At each shoulder of a two-armed robot, a fixed part must hold a belt pulley still above the head plate while the arm turns round it through 122°, splashed with water, slurry and cleaners; 400 a year. Heights run from the plate's top, on the shoulder axis: the plate offers four 4.5 mm screw holes and, fore and aft, two 3 mm pins, all on a 97 mm circle; the pulley, with a 64 mm bore and four M4 screws on a 78 mm circle, sits at 24 mm, and its belt pulls about 70 N. The arm's underside is at 14 mm, with a 97 mm hole and, up to 17.5 mm, a lip seal for a 96 mm shaft whose lip is 95.1 mm free; inside, a stop block 89 mm across and 11 mm high and a turning 38 mm hub need room, and a hatch cover comes within 57 mm of the axis.

A seal lip runs on this part in slurry, so it is 304 stainless, turned from hollow bar and polished.

- **Neck:** 96 mm for the seal, straight from 13 to 18 mm height. Above that it tapers to 88 mm, less than the lip's free 95.1 mm, so the seal slides on without folding when the arm is lowered.
- **Flange:** 106 mm across, ending 1 mm below the arm. Splashes meet this narrow gap before they reach the lip.
- **Foot:** stepped in to 103 mm for 1.2 mm of height. A 1.5 mm O-ring lies in the step and is squeezed against the plate.
- **Pins:** they centre the collar. Screws in 4.5 mm holes could leave it 0.25 mm off the axis, over half of the lip's 0.45 mm press.
- **Inside:** a room 90 mm wide and 11.5 mm high clears the stop block by 0.5 mm. The 59 mm bore above it passes the hub.
- **Top:** a 63.96 mm spigot, 2 mm high, centres the pulley.

The model, in CadQuery:

```python
"""Shoulder collar. Carries the fixed pulley; the shoulder seal runs on its neck, and an O-ring lies round its foot."""

import math
import cadquery as cq

PITCH = {2: 0.4, 2.5: 0.45, 3: 0.5, 4: 0.7, 5: 0.8, 6: 1, 10: 1}
PILOT_PLAY = 0.04
DOWEL_PLAY = 0.02
CORD = 1.5
CORD_GAP = 1.2
TURRET_TOP = 538
COLLAR_D, COLLAR_H = 106, 13
COLLAR_NECK_D, COLLAR_ROOM_D, COLLAR_PCD, FIXED_PULLEY_PCD, FIXED_PULLEY_BORE = 96, 90, 97, 78, 64
COLLAR_FOOT_D = COLLAR_D - 2 * CORD
LOWER_PULLEY_Z = 562


def polar(radius, angle):
    return radius * math.cos(math.radians(angle)), radius * math.sin(math.radians(angle))


def bolt_circle(pcd, count, start=0):
    return [polar(pcd / 2, start + k * 360 / count) for k in range(count)]


COLLAR_HOLES = bolt_circle(COLLAR_PCD, 4, 45)
COLLAR_DOWELS = bolt_circle(COLLAR_PCD, 2, 90)
FIXED_PULLEY_HOLES = bolt_circle(FIXED_PULLEY_PCD, 4)


def turned(profile):
    """Revolves (diameter, z) corners about Z."""
    return (
        cq.Workplane("XZ")
        .polyline([(d / 2, z) for d, z in profile])
        .close()
        .revolve(360, (0, 0, 0), (0, 1, 0))
    )


def drill(body, points, d, depth, point=False):
    """Drills up from the underside, z = 0."""
    profile = [(0, 0), (d, 0), (d, depth), (0, depth + 0.3 * d if point else depth)]
    tool = turned(profile).val()
    return body.cut(cq.Workplane("XY").pushPoints(points).eachpoint(lambda loc: tool.moved(loc)))


def tap(body, points, thread, depth, run_out=3):
    """A blind thread, with its core hole so many pitches deeper."""
    body = drill(body, points, thread, depth)
    return drill(body, points, thread - PITCH[thread], depth + run_out * PITCH[thread], point=True)


top, spigot, bore = LOWER_PULLEY_Z - TURRET_TOP, FIXED_PULLEY_BORE - PILOT_PLAY, FIXED_PULLEY_BORE - 5
collar = turned([
    (COLLAR_ROOM_D, 0), (COLLAR_FOOT_D, 0), (COLLAR_FOOT_D, CORD_GAP), (COLLAR_D, CORD_GAP), (COLLAR_D, COLLAR_H - 0.5), (COLLAR_D - 1, COLLAR_H),
    (COLLAR_NECK_D, COLLAR_H), (COLLAR_NECK_D, top - 6), (COLLAR_NECK_D - 2, top - 3), (COLLAR_NECK_D - 8, top), (spigot, top),
    (spigot, top + 1.5), (spigot - 1, top + 2), (bore, top + 2), (bore, COLLAR_H - 1.5), (COLLAR_ROOM_D, COLLAR_H - 1.5),
])
collar = tap(collar, COLLAR_HOLES, 4, 7.5)
collar = drill(collar, COLLAR_DOWELS, 3 + DOWEL_PLAY, 6, point=True)
collar = collar.cut(
    cq.Workplane("XY", origin=(0, 0, COLLAR_H - 1.5))
    .pushPoints(FIXED_PULLEY_HOLES)
    .circle(4 / 2)
    .extrude(top - (COLLAR_H - 1.5))
)

result = collar
```
